Six thousand times a year, a motor shaft of 8 mm with a 3 mm parallel key has to drive a floating cam in a gear reducer; this part sits on the shaft and starts that drive. The shaft also holds it along the axis. In front of its driving face come a disc 3 mm thick, a cam 7 mm thick, a 1 mm washer and a standard 1.2 mm retaining ring for a 22 mm shaft, with 0.3 mm of end play in all. Disc and cam have 22.4 mm bores and must be free to move 0.2 mm sideways. The disc has two opposite lugs on its back, 5.97 mm wide and 2.7 mm high, between 13.3 and 17 mm radius. From the driving face there is room for 20 mm forward, through a 26 mm hole. Torque peaks at 1.75 N m in grease.

The hub is a sleeve with a flange, turned from C45 bar. Bore and flange face are cut in one chucking, so the face runs square to the shaft. The slots are then milled and the keyway broached.

The shank is 22 mm, which gives the 22.4 mm bores their 0.2 mm of float. The ring's groove is 21 mm across and 1.3 mm wide. It puts the ring 11.3 mm from the flange: 11 mm of parts and 0.3 mm of play.

The flange is 34 mm across, level with the lugs' ends, and 3 mm thick, deeper than they are high. Two slots, 6 mm wide and held to 0.011 mm a flank, end at 11.3 mm radius, 2 mm short of the lugs. The whole hub is 19 mm long. On its key 1.75 N m makes 1.75 / 0.004 = 440 N, some 16 MPa over that length.

The model, in FreeCAD:

```python
"""Hub. Input hub, its back on z = 0 and its driving face on z = 3: slotted flange, circlip groove, and a bore with the keyway on +x."""

import FreeCAD as App
import Part
from FreeCAD import Vector

BODY_L = 29
OVERALL_L = 33.5  # from the reducer's back to the hub's nose; BALL_Z, CAM_Z, SLIDER_Z, HUB_Z, WASHER_Z and CLIP_Z start there too
EDGE = 0.3  # broken edges
LEAD = 0.5  # larger chamfers, at the bore's back and the shank's nose
RING_IN_W, RING_OUT_W = 6, 7.2
BEARING_SET_BACK = 0.7  # the cam's bearing ends so far behind BODY_L
BALL_Z = BODY_L - BEARING_SET_BACK - RING_OUT_W / 2
HUB_D = 22
CAM_SHOULDER_W = 1
CAM_W = RING_IN_W + CAM_SHOULDER_W
SLOT_W = 6
SLIDER_T = 3
HUB_FLANGE_D, HUB_FLANGE_T = 34, 3
HUB_SLOT_R, HUB_SLOT_CORNER = 11.3, 1.7  # where the flange's slots end
END_PLAY = 0.1  # at each face of the slider and under the washer
SHAFT_D, KEY_W, KEY_OVER = 8, 3, 9.4  # motor shaft 8 H7, keyway DIN 6885 3 JS9
WASHER_T = 1
CLIP_GROOVE_D, CLIP_GROOVE_W, CLIP_T = 21, 1.3, 1.2  # GB/T 894 and DIN 471, 22 x 1.2
CAM_Z = BALL_Z + RING_IN_W / 2 - CAM_W
SLIDER_Z = CAM_Z - END_PLAY - SLIDER_T
HUB_Z = SLIDER_Z - END_PLAY - HUB_FLANGE_T
HUB_L = OVERALL_L - HUB_Z
WASHER_Z = CAM_Z + CAM_W + END_PLAY
CLIP_Z = WASHER_Z + WASHER_T
CLIP_GROOVE_Z = CLIP_Z + CLIP_T - CLIP_GROOVE_W - HUB_Z  # from the hub's back


def section(*corners, chamfers=()):
    """Half section of a turned piece through corners (radius, z). chamfers: (number of the corner, size)."""
    sizes = dict(chamfers)
    corners = [Vector(r, 0, z) for r, z in corners]
    points = []
    for k, corner in enumerate(corners):
        if k in sizes:
            for neighbour in (corners[k - 1], corners[(k + 1) % len(corners)]):
                direction = neighbour - corner
                direction.normalize()
                points.append(corner + direction * sizes[k])
        else:
            points.append(corner)
    return Part.Face(Part.makePolygon(points + [points[0]]))


bore, shank, floor = SHAFT_D / 2, HUB_D / 2, CLIP_GROOVE_D / 2
half = section((bore, 0), (HUB_FLANGE_D / 2, 0), (HUB_FLANGE_D / 2, HUB_FLANGE_T), (shank, HUB_FLANGE_T), (shank, CLIP_GROOVE_Z), (floor, CLIP_GROOVE_Z),
               (floor, CLIP_GROOVE_Z + CLIP_GROOVE_W), (shank, CLIP_GROOVE_Z + CLIP_GROOVE_W), (shank, HUB_L), (bore, HUB_L),
               chamfers=[(0, LEAD), (1, EDGE), (2, EDGE), (8, LEAD), (9, EDGE)])
hub = half.revolve(Vector(0, 0, 0), Vector(0, 0, 1), 360)

slot = Part.makeBox(HUB_D, SLOT_W, HUB_FLANGE_T, Vector(HUB_SLOT_R, -SLOT_W / 2, 0))
slot = slot.makeFillet(HUB_SLOT_CORNER, [e for e in slot.Edges if e.BoundBox.ZLength > HUB_FLANGE_T / 2])
for angle in (90, 270):
    hub = hub.cut(slot.rotated(Vector(0, 0, 0), Vector(0, 0, 1), angle))

hub = hub.cut(Part.makeBox(KEY_OVER - bore, KEY_W, HUB_L, Vector(0, -KEY_W / 2, 0)))

result = hub.removeSplitter()
Part.show(result)
```
